A servo's centre gear pin, hardened and 2.5 mm in diameter (h6), has to stand upright in an aluminium deck. Your part goes between the two and also gives the lowest gear its thrust face.

Datum: the deck's floor at the pin, z = 0. The seat in the deck is 4.2 mm in diameter (H7) and 1.7 mm deep, with a 0.1 mm chamfer at its mouth, and the pin stands on its bottom. The gear's underside, a steel ring with a 2.51 mm bore and twelve teeth, 3.39 mm across their roots and 3.7 mm across their chamfered tips, must run at z = 0.2, at about 5,200 rpm in grease. A wheel on that gear turns just above, with its underside at z = 0.25.

At stall the pin pushes sideways here with about 300 N. The pin must not turn or lift. One per servo, 5,000 servos a year.

Steel turning on the aluminium deck would wear it, so the thrust face is a brass flange, 0.2 mm thick as the gear's height asks. At 5.2 mm across it reaches past the gear's teeth, and it stays below the wheel. The bore's chamfer opens to 2.89 mm in this face, so the gear bears on it from there outward: a ring 0.25 mm wide, and the ends of the teeth.

The body is 1.6 mm long, 0.1 mm short of the seat's bottom, so the flange lands first. It spreads the pin's push. Between the chamfers 1.3 mm of it touches the seat, and 300 N over 4.2 x 1.3 mm is 55 MPa on the aluminium, where the bare pin would give 92 MPa over the same length.

Both fits are presses. The outside is 4.23 mm (h7) in the 4.2 mm seat, and the bore is 2.49 mm (H6) for the 2.5 mm pin. The bush goes into the deck before the pin, and its press there, 0.006 to 0.03 mm, closes the bore by about half as much. Without that, the loosest pin and bore would have 0.002 mm of play; with the least closing, 0.003 mm, they keep a press of only 0.001 mm. A pin that goes in without force is therefore changed for a thicker one. Chamfers of 0.2 mm lead the bush into the deck and the pin into the bush.

It is turned from free-cutting C360 bar and reamed.

The part in CadQuery (millimetres):

```python
"""Deck bush."""

import cadquery as cq

SMALL_LEAD_IN = 0.2
BUSH_PRESS = 0.03
PIN_PRESS = 0.01
CENTRE_PIN_D = 2.5
BUSH_BORE, BUSH_SEAT, BUSH_LENGTH = CENTRE_PIN_D - PIN_PRESS, 4.2, 1.6
FLANGE_W, FLANGE_T = 0.5, 0.2


def turned(profile):
    """A half section from (diameter, z) corners, revolved about z."""
    return (
        cq.Workplane("XZ")
        .polyline([(d / 2, z) for d, z in profile])
        .close()
        .revolve(360, (0, 0, 0), (0, 1, 0))
    )


def bush_profile(bore, seat, length):
    """Outside of a bush, from the end that enters the seat, as (diameter, z)."""
    d, flange_d = seat + BUSH_PRESS, seat + 2 * FLANGE_W
    return [(d - 2 * SMALL_LEAD_IN, -length), (d, SMALL_LEAD_IN - length), (d, 0), (flange_d, 0), (flange_d, FLANGE_T)]


result = turned([
    (BUSH_BORE, -BUSH_LENGTH),
    *bush_profile(BUSH_BORE, BUSH_SEAT, BUSH_LENGTH),
    (BUSH_BORE + 2 * SMALL_LEAD_IN, FLANGE_T),
    (BUSH_BORE, FLANGE_T - SMALL_LEAD_IN),
])
```
